- Job: turn the 13 µm stretch of a piezo stack into at least 45 µm of movement at right angles, up to 800 times a second, and spring back.
- Datum: centre of the stack. The stack lies along x, the output is along y, and z is up.
- Stack: 13 x 2 x 5 mm (x, y, z), with a 0.1 mm shim on each end. It must always stay pressed, at 15 to 20 MPa.
- Output: a 2 mm rod with an M1.6 stud 2.6 mm long, seated at y 4.6 on a 3 mm collar.
- Mounting: on a ledge at z -2.7, against a wall at y -6.2, with two M1.6 screws from above at x ±3, y -4.65. The ledge ends at y -3.
- Room: 16.4 mm along x; a moving roof at z 3.
- Quantity: 300 a year.

A closed ring with sloping arms does all three jobs: it amplifies, it returns, and it preloads the ceramic. I make it in one piece with its mounting block, as a joint would cost stroke. The material is 17-4PH: the blank is milled and drilled, age-hardened, and only then wire-eroded to its profile.

The arms are 0.3 mm thick and slope at 10°. Such flat arms multiply the stretch by about four, for an estimated 53 µm, still to be tested. Their roots are the most stressed places, so they get 0.3 mm radii.

The window is 13.155 mm long and the stack with its shims is 13.2. That 0.045 mm gives an estimated 190 N, or 19 MPa over 10 mm².

A neck 3 mm wide joins the ring to a block of 9.4 x 3.1 mm, which is cut down to 3.9 mm high for the screw heads. On the other side, a 3 mm wide boss is threaded right through for the rod.

CAD program (FreeCAD, mm):

```python
"""Amplifier shell. The stack stretches the ring along x; its arms flatten and move the rod four times as far along y: 0.053.

z = 0 is the shell's underside, 2.7 below the centre of the stack; x and y start at that centre.
"""

from math import cos, radians, sin, tan

import FreeCAD as App
import Part
from FreeCAD import Vector

M1_6 = 1.6
M1_6_CLEAR = 1.8
SIDE = 30
WALL = 0.8
MILL_R = 1.6
INNER = SIDE / 2 - WALL
MOTOR_Y = -8
SHELL_L, SHELL_H, SHELL_END, END_R, ROOT_R, WIRE_R = 15.4, 5.4, 2.8, 0.8, 0.3, 0.15
ARM_T, ARM_ANGLE = 0.3, 10  # straight arms, as flat as the rated stroke needs
NECK_W, NECK_Y = 3, 3.1
BLOCK_W, BLOCK_H, BLOCK_PITCH = 9.4, 3.9, 6
BLOCK_L = INNER + MOTOR_Y - NECK_Y  # it bears on the wall at y -6.2, which sets the rod parallel to y
BLOCK_HOLES = [(s * BLOCK_PITCH / 2, -NECK_Y - BLOCK_L / 2) for s in (-1, 1)]
BOSS_Y = 4.6
STACK_L = 13
SHIM_T, PRELOAD = 0.1, 0.045  # shims are picked to make the stack this much too long for the window: 190 N


def outline(*corners):
    """A face through the corners (x, y) or (x, y, radius)."""
    points = [Vector(c[0], c[1], 0) for c in corners]
    turns = []  # each corner as its point, or as the start, middle and end of its arc
    for i, corner in enumerate(corners):
        p = points[i]
        if len(corner) == 3:
            r = corner[2]
            back = (points[i - 1] - p).normalize()
            ahead = (points[(i + 1) % len(points)] - p).normalize()
            half = back.getAngle(ahead) / 2
            middle = p + (back + ahead).normalize() * (r / sin(half) - r)
            turns.append([p + back * (r / tan(half)), middle, p + ahead * (r / tan(half))])
        else:
            turns.append([p])
    edges = []
    for i, turn in enumerate(turns):
        edges.append(Part.makeLine(turns[i - 1][-1], turn[0]))
        if len(turn) == 3:
            edges.append(Part.Arc(*turn).toShape())
    return Part.Face(Part.Wire(edges))


def arm_y(x):
    """The outer face of an arm, at x from the middle of the shell."""
    return SHELL_END / 2 + (SHELL_L / 2 - x) * tan(radians(ARM_ANGLE))


def both_sides(right):
    return right + [(-x, *rest) for x, *rest in reversed(right)]


def shell_outside():
    neck, end, block = NECK_W / 2, SHELL_L / 2, BLOCK_W / 2
    return both_sides([(block, -NECK_Y - BLOCK_L), (block, -NECK_Y), (neck, -NECK_Y, WIRE_R),
                       (neck, -arm_y(neck), ROOT_R), (end, -arm_y(end), END_R), (end, arm_y(end), END_R),
                       (neck, arm_y(neck), ROOT_R), (neck, BOSS_Y)])


def shell_window():
    neck, seat = NECK_W / 2, (STACK_L - PRELOAD) / 2 + SHIM_T
    wall = ARM_T / cos(radians(ARM_ANGLE))
    return both_sides([(neck, wall - arm_y(neck), MILL_R), (seat, wall - arm_y(seat), ROOT_R),
                       (seat, arm_y(seat) - wall, ROOT_R), (neck, arm_y(neck) - wall, MILL_R)])


up = Vector(0, 0, SHELL_H)
shell = outline(*shell_outside()).extrude(up)
shell = shell.cut(outline(*shell_window()).extrude(up))
# step for the screw heads
shell = shell.cut(Part.makeBox(BLOCK_W, BLOCK_L, SHELL_H, Vector(-BLOCK_W / 2, -NECK_Y - BLOCK_L, BLOCK_H)))
for x, y in BLOCK_HOLES:
    shell = shell.cut(Part.makeCylinder(M1_6_CLEAR / 2, SHELL_H, Vector(x, y, 0)))
# thread for the rod
shell = shell.cut(Part.makeCylinder(M1_6 / 2, BOSS_Y, Vector(0, 0, SHELL_H / 2), Vector(0, 1, 0)))

result = shell
Part.show(result)
```
